This skirt closes the left foot of a driverless truck's body, left as one faces the nose, where pallets and kerbs knock against it. 100 a year. Sizes are in mm, outward from the centre line, back from the flat nose face, and up from the floor.

- A safety scanner, 154 across, has its axis 298 out and 46 back. Its window spans heights 118 to 176 and needs a free view to the front and left.
- A floor guard plate ends at height 110 and 398 back.
- The side frame and leg plate that carry the skirt have their outer face 487 out. Ahead of about 240 back, the frame slopes inward at 24 degrees, with an outside radius of 390 at the bend.
- Plastic covers above stand 10 proud of that frame, and the skirt should be flush with them. The nose cover starts at height 262.
- From 422 to 715 back, a battery deck overhangs with its underside at 205.
- A wheel hood starts 745 back.
- A side wall, 5 thick, lies on the outer face of the leg plate from 716 back and from height 110 up.
- The right skirt, 10 thick, runs across the nose flush with its face, at heights 178 to 259, and ends 208 out on this side.
- Ground clearance: 45.

The skirt takes knocks and is welded to a steel frame, so it is S355 plate, cut flat and bent. The covers stand 10 mm proud of the frame, so 10 mm plate lies flush with them.

In front it wraps round the scanner with 92 mm outside radii and stands 45 mm ahead of the nose face. That leaves at least 4 mm to the scanner's housing. Its lower edge there is at 178 mm, 2 mm above the window, so the slot down to the guard plate stays open. The slot ends 145 mm back, where the skirt drops to the guard's top at 110. The skirt's front end turns in behind the end of the right skirt, 2.6 mm clear of it.

Under the battery deck it reaches down to the 45 mm ground clearance, and its top stays at 195, 10 mm below the deck. It ends 715 mm back, 1 mm short of the side wall and 30 mm short of the wheel hood. At the rear of the nose cover its top edge is at 259 mm, a 3 mm joint to the cover, and it dips to 236 in front of the scanner.

The part in CadQuery (millimetres):

```python
"""Left skirt. x is negative on this side, y runs back with the nose face at y = 20, and z is up from the floor.
The cheeks are the plastic covers above the skirts, on the truck's sides."""

import cadquery as cq

NOSE_Z = 262
CHEEK_T, CHEEK_PLAN = 10, [(432, 115), (497, 261, 400), (497, 720)]
SCANNER_X = -298
FLOOR_GAP = 45
BAY_FRONT = 430
BAY_REAR = 735
GUARD_TOP = 110
SLOT_TOP = 178
SLOT_END = 165


def outline(corners):
    """A sketch through corners (u, v) or (u, v, radius)."""
    points = [c[:2] for c in corners]
    sketch = cq.Sketch().polygon([*points, points[0]])
    for u, v, r in (c for c in corners if len(c) > 2):
        sketch = sketch.reset().vertices(cq.selectors.NearestToPointSelector((u, v, 0))).fillet(r)
    return sketch.reset()


def beside(path, t):
    """The path that runs t to the left of a path of corners (u, v, radius)."""
    ways = [(cq.Vector(*b[:2]) - cq.Vector(*a[:2])).normalized() for a, b in zip(path, path[1:])]
    out = []
    for c, a, b in zip(path, [ways[0], *ways], [*ways, ways[-1]]):
        step = cq.Vector(-(a + b).y, (a + b).x) * (t / (1 + a.dot(b)))
        out.append((c[0] + step.x, c[1] + step.y, *(r - t if a.cross(b).z > 0 else r + t for r in c[2:])))
    return out


def band(path, t):
    """The section of a bent sheet: one face follows the path, the metal lies to its left."""
    return outline([*path, *reversed(beside(path, t))])


def wrap(plan, t, corners):
    """A sheet that follows a plan, with edges square to it and an outline as seen from the side."""
    profile = cq.Workplane("YZ").placeSketch(outline(corners)).extrude(-600)
    blank = cq.Workplane("XY").placeSketch(band(plan, t)).extrude(1600).intersect(profile)
    outside = cq.Workplane("XY").placeSketch(band(plan, -1)).extrude(1600).val()
    skin = [f for f in blank.faces().vals() if all(outside.distance(v) < 0.01 for v in f.Vertices())]
    first, *others = [f.thicken(-t) for f in skin]
    return cq.Workplane(obj=first.fuse(*others, tol=1e-4)).clean()


def on_cheek(y):
    """The point at y on the cheek's slanted front."""
    (x0, y0), (x1, y1, _) = CHEEK_PLAN[:2]
    return x0 + (x1 - x0) * (y - y0) / (y1 - y0), y


# the left skirt runs from the rear to the nose and round the scanner
knee_x, knee_y, knee_r = CHEEK_PLAN[1]
skirt_plan = [
    (-knee_x, BAY_REAR),
    (-knee_x, knee_y, knee_r),
    (-on_cheek(-25)[0], -25, 92),
    (SCANNER_X + 58, -25, 92),
    (SCANNER_X + 95, 45),
]

top = [(95, NOSE_Z - 3), (30, 236), (-40, 236)]
result = wrap(skirt_plan, CHEEK_T, [
    (-40, SLOT_TOP), (SLOT_END, SLOT_TOP, 12), (SLOT_END, GUARD_TOP), (BAY_FRONT, GUARD_TOP),
    (BAY_FRONT, FLOOR_GAP), (BAY_REAR + 9, FLOOR_GAP), (BAY_REAR + 9, 195),
    (440, 195), (355, 295, 20), (135, NOSE_Z - 3), *top,
])
```
